The fan motor of a window robot stands in a round turret, whose top is open above the motor's live tags. Design the piece that closes this opening.

Datum: the turret's top face. A recess 34.3 mm across and 1.3 mm deep surrounds a hole 29.2 mm across. The motor's tags reach up to 4.8 mm below the datum and must not be touched. The piece should lie flush, centre itself and stay on for life, since nobody opens it in service. It carries no load beyond a finger's push. Expect splashes and warm exhaust air. One per robot, 60,000 a year.

A flush lid that is never removed can be glued, so it needs no clips. I mould it in ABS as a disc 34 mm across and 1.3 mm thick, which fills the recess with 0.15 mm of room all round.

A skirt 29 mm across drops 1.9 mm into the hole and centres the disc while the glue sets. It ends 3.2 mm below the turret's top, 1.6 mm above the motor's tags. The skirt is about 1 mm thick, 80% of the disc, where a rib behind a visible ABS face should have 60% at most: as drawn, a ring of sink is likely to show on top. Before the mould is cut, the skirt's inside must move out by 0.3 mm, which leaves 0.75 mm at the root. Its lower edge is bevelled so that it finds the hole. The top edge is rounded by 0.4 mm.

The model, in CadQuery:

```python
"""Turret cap, placed as in the robot: the turret's top face is at z = 115.5, the glass at z = 0."""

import cadquery as cq

TURRET_TOP_Z = 115.5
CAP_R, CAP_T, CAP_SEAT_R = 17, 1.3, 14.6

seat, r = TURRET_TOP_Z - CAP_T, CAP_SEAT_R - 0.1
cap = (  # centred by a skirt
    cq.Workplane("XZ")
    .moveTo(0, TURRET_TOP_Z)
    .lineTo(CAP_R - 0.4, TURRET_TOP_Z)
    .tangentArcPoint((CAP_R, TURRET_TOP_Z - 0.4), relative=False)
    .lineTo(CAP_R, seat)
    .lineTo(r, seat)
    .lineTo(r, seat - 1.4)
    .lineTo(r - 0.3, seat - 1.9)
    .lineTo(r - 1, seat - 1.9)
    .lineTo(r - 1.05, seat)
    .lineTo(0, seat)
    .close()
    .revolve(360, (0, 0, 0), (0, 1, 0))
)

result = cap
```
